This part carries the glass code disc of a motor's optical encoder. Measure from the rear bearing's outer face, along the shaft.
- Shaft stub: 5.988 to 5.996 mm, ending at 8.0, with an M3 thread in its end.
- The hub must press on the bearing's inner ring, 10 mm in bore and 15.1 mm outside, and leave the outer ring alone.
- Disc: 26 mm outside, 9 mm bore, 1 mm thick, underside at 9.4. Its track, at radius 11, is centred to the hub under a microscope before bonding, so the bore must leave room to shift.
- Setting: the hub is turned to any angle on the shaft with a tubular key, through an 11 mm hole in a board at 16.2, then locked from the same side while it is held.
- It passes a 13.5 mm opening between 3.8 and 5.4.
- Up to 5000 rpm, about 100 °C; 50,000 a year.

Centring and squareness decide the signal, so bore, body and disc seat are turned in one chucking. Free-cutting brass C360 suits that.

The bore is 6.000 to 6.009, which leaves 0.004 to 0.021 mm of play: enough to turn by hand, and at most 0.0105 mm off centre. It runs to 8.8, past the stub's end at 8.0, so the axial M3 screw pulls the hub on to the bearing and not on to the shaft. The 12.5 mm body bears on the inner ring only.

The disc rests on a shoulder at 9.4. Its seat is 8.9 mm in a 9 mm bore, so the track can be shifted by 0.05 mm any way before the glue sets.

Two flats, 7 mm apart and 2 mm long, stand clear above the disc for the tubular key. A hex key inside that one tightens the screw while the flats hold the angle. Above the stub, 4.2 mm of brass carries the screw's head.

The model, in CadQuery:

```python
"""Encoder hub. It may stand at any angle on the shaft: two flats turn it to the magnets, and hold it while its screw is tightened.

Z runs along the shaft, away from the bearing, whose outer face is at z = 54.
"""

import cadquery as cq

M3_CLEAR = 3.4
REAR_BEARING = (10, 26, 8)
REAR_BEARING_Z = 46
REAR_BEARING_END = REAR_BEARING_Z + REAR_BEARING[2]
NECK_D = 12.5
STUB_D = 6
SHAFT_END = 62
DISC_BORE = 9
DISC_Z = 63.4
HUB_D, HUB_SEAT_D, HUB_END, HUB_FLATS, HUB_FLATS_L = NECK_D, DISC_BORE - 0.1, 67, 7, 2  # the seat leaves the disc room to be centred by its track


def hub_outline():
    body, seat = HUB_D / 2, HUB_SEAT_D / 2
    return [(body - 0.3, REAR_BEARING_END), (body, REAR_BEARING_END + 0.3), (body, DISC_Z), (seat, DISC_Z), (seat, HUB_END - 0.3), (seat - 0.3, HUB_END)]


HUB_BORE_END = SHAFT_END + 0.8

bore = STUB_D / 2
hub = (
    cq.Workplane("XZ")
    .polyline([*hub_outline(), (M3_CLEAR / 2, HUB_END), (M3_CLEAR / 2, HUB_BORE_END), (bore, HUB_BORE_END), (bore, REAR_BEARING_END + 0.4), (bore + 0.4, REAR_BEARING_END)])
    .close()
    .revolve(360, (0, 0, 0), (0, 1, 0))
)
flats = (
    cq.Workplane("XY", origin=(0, 0, HUB_END - HUB_FLATS_L))
    .rarray(HUB_FLATS + HUB_D, 1, 2, 1)
    .rect(HUB_D, HUB_D)
    .extrude(HUB_FLATS_L)
)

result = hub.cut(flats)
```
